Please design the outboard piece that hangs under the pelvis frame and carries one side of a walking leg's hip joint and of the drive that swings it. Datum is the hip axis; y is rearward, z up, x outboard from the leg's middle.

- Frame rails, 6061 tube: undersides at z = 39, covering y = -25 to 0 and y = 103 to 128.
- Hip shaft: 16 mm register, and a 36 mm flange that bears at x = 36, with four M4 clearance holes on a 26 mm circle, at 45° to the vertical.
- Drive's trunnion pin: 12 mm, at y = 83, z = 10, with a groove 5.5 mm wide and 10 mm across, centred at x = 30. Tools reach it from below.
- The thigh's end, 45 mm wide, turns inboard of your piece.

The drive pushes or pulls 1,580 N at peak, half of it on this piece, and the hip shaft loads it with up to 1,090 N. Two a year.

Two axes have to stay parallel and 84 mm apart, so one stiff plate holds both. It is laser cut from 12 mm 6061-T6 and welded under the rails along its straight top edge. From x = 24 to 36 it leaves 1.5 mm beside the thigh.

The outline wraps a 28 mm radius round each axis and runs back in a tail to the rear rail. Beside its groove the pin bears over 6.5 mm: 790 / (12 x 6.5) = 10 MPa. The shaft's seat sees 1,090 / (16 x 12) = 5.7 MPa. A 36 mm window between the axes takes out 33 g and leaves 13 mm of plate above and below.

Four M4 threads take the shaft's flange. An M5 thread runs up from the lower edge into the pin's seat, at mid-thickness, so that a set screw bears in the pin's groove. Welding would pull finished bores out of line, so the 16 and 12 mm seats are reamed after it.

CAD program (CadQuery, mm):

```python
"""Hip plate. From the hip axis, X is rearward and Y up (the brief's y and z); Z runs outboard from the inboard face, the brief's x = 24."""

import math
import cadquery as cq

HIP_TRUNNION = (83, 10)
LEAD_IN = 0.3
FRAME_REAR = 128
FRAME_Z = 39
HIP_LUG_R, HIP_TAIL_H = 28, 14
HIP_WINDOW_D, HIP_WINDOW_AT = 36, (41, 8)
CHEEK_T = 12
REGISTER_D = 16
FLANGE_PCD = 26
HIP_SET_D = 5
TRUNNION_REGISTER_D = 12


def hull(points, *circles):
    """The taut outline round some corners and some circles (x, y, r), all given anticlockwise."""
    nodes = [(*p, 0) for p in points] + list(circles)
    spans = []
    for (ax, ay, ar), (bx, by, br) in zip(nodes, nodes[1:] + nodes[:1]):
        out = math.atan2(by - ay, bx - ax) - math.acos((ar - br) / math.hypot(bx - ax, by - ay))
        spans.append([(x + r * math.cos(out), y + r * math.sin(out)) for x, y, r in ((ax, ay, ar), (bx, by, br))])
    outline = cq.Workplane("XY").moveTo(*spans[0][0])
    for k, (_, b) in enumerate(spans):
        outline = outline.lineTo(*b)
        if nodes[(k + 1) % len(nodes)][2]:
            outline = outline.tangentArcPoint(spans[(k + 1) % len(nodes)][0], relative=False)
    return outline.close()


def round_about(pcd, count, start=0, centre=(0, 0)):
    turns = [math.radians(start + 360 * k / count) for k in range(count)]
    return [(centre[0] + pcd / 2 * math.cos(a), centre[1] + pcd / 2 * math.sin(a)) for a in turns]


FLANGE_HOLES = round_about(FLANGE_PCD, 4, 45)


def reamed(d, z0, z1):
    """A reamed hole with a lead-in at each mouth."""
    r = d / 2
    points = [(0, z0), (r + LEAD_IN, z0), (r, z0 + LEAD_IN), (r, z1 - LEAD_IN), (r + LEAD_IN, z1), (0, z1)]
    return cq.Workplane("XZ").polyline(points).close().revolve(360, (0, 0, 0), (0, 1, 0))


corners = [(FRAME_REAR, FRAME_Z - HIP_TAIL_H), (FRAME_REAR, FRAME_Z), (-HIP_LUG_R, FRAME_Z)]
HIP_SEATS = [(REGISTER_D, (0, 0)), (TRUNNION_REGISTER_D, HIP_TRUNNION)]

part = (
    hull(corners, (0, 0, HIP_LUG_R), (*HIP_TRUNNION, HIP_LUG_R))
    .moveTo(*HIP_WINDOW_AT)
    .circle(HIP_WINDOW_D / 2)
    .pushPoints(FLANGE_HOLES)
    .circle(4 / 2)
    .extrude(CHEEK_T)
)
for d, place in HIP_SEATS:
    part = part.cut(reamed(d, 0, CHEEK_T).translate((*place, 0)))

set_hole = (
    cq.Workplane("XZ", origin=(*HIP_TRUNNION, CHEEK_T / 2))
    .circle(HIP_SET_D / 2)
    .extrude(HIP_LUG_R + 1)
)

result = part.cut(set_hole)
```
